- Holds one end of a hanging cable loop in a robot's lift. The loop has two ends, so 600 are needed a year.
- The bundle is 13 mm across: four screened cables and a 4 mm vacuum hose in a braid. It must not slip, and the hose must stay open.
- The cap closes onto a flat face, 34 wide and 16 high, which has a half-round groove of 13 mm down its middle and takes an M4 screw 12 mm to either side of the groove's axis.
- One end rises and sinks by 438 mm at up to 250 mm/s, so the bundle flexes where it leaves the clamp.
- Dry cleanroom air; no loose particles.

The cables flex at the clamp's mouth, so what touches them should be smooth and softer than metal. Acetal is both, and mills cleanly from bar; 600 a year do not call for a mould.

The cap matches the 34 x 16 mm face. Its own groove completes the hole, 12 mm high when closed, and the faces meet before the hose is crushed. Both mouths of the groove are flared by 1 mm, and the braid does not bend over a sharp edge.

With a full half-round, 6.5 mm deep, the closed hole is just as wide as the bundle, so it does not squeeze it and the bundle can slip. The cap's groove is therefore 1 mm shallower, 5.5 mm deep, and squeezes the bundle by that 1 mm. The faces still meet, and even if the hose alone took that 1 mm, 1.5 mm of its 2.5 mm bore would stay open.

At 13 mm deep, 7.5 mm of plastic remains behind the groove. The M4 heads are sunk 4.4 mm, which keeps them out of the moving cables' way and leaves 8.6 mm under each head. The screw holes clear the groove by 3.3 mm.

The model, in OpenSCAD:

```openscad
// Loop cap.

$fn = 96;

CLEAR = 4.5;             // M4
COUNTERBORE = [8, 4.4];  // M4: diameter, depth

LOOP_D = 13;
LOOP_FLARE = 1;
LOOP_SQUEEZE = 1;        // the groove is this much shallower than a half-round, to grip the bundle
LOOP_CLAMP_W = 34;
LOOP_CLAMP_H = 16;
LOOP_CAP_T = 13;
LOOP_PITCH = 24;

eps = 0.01;

// Bore along z, flared at both ends.
module flared_bore(d, h, flare) {
    r = d / 2;
    rotate_extrude()
        polygon([
            [0, -h / 2 - eps],
            [r + flare + eps, -h / 2 - eps],
            [r, -h / 2 + flare],
            [r, h / 2 - flare],
            [r + flare + eps, h / 2 + eps],
            [0, h / 2 + eps]
        ]);
}

// Counterbored screw hole along y, with its head at the rear.
module screw_hole(depth) {
    rotate([-90, 0, 0]) {
        translate([0, 0, -eps])
            cylinder(d = CLEAR, h = depth + 2 * eps);
        translate([0, 0, depth - COUNTERBORE[1]])
            cylinder(d = COUNTERBORE[0], h = COUNTERBORE[1] + eps);
    }
}

module jaw(depth) {
    difference() {
        translate([-LOOP_CLAMP_W / 2, 0, -LOOP_CLAMP_H / 2])
            cube([LOOP_CLAMP_W, depth, LOOP_CLAMP_H]);
        translate([0, -LOOP_SQUEEZE, 0])
            flared_bore(LOOP_D, LOOP_CLAMP_H, LOOP_FLARE);
        for (x = [-LOOP_PITCH / 2, LOOP_PITCH / 2])
            translate([x, 0, 0])
                screw_hole(depth);
    }
}

jaw(LOOP_CAP_T);
```
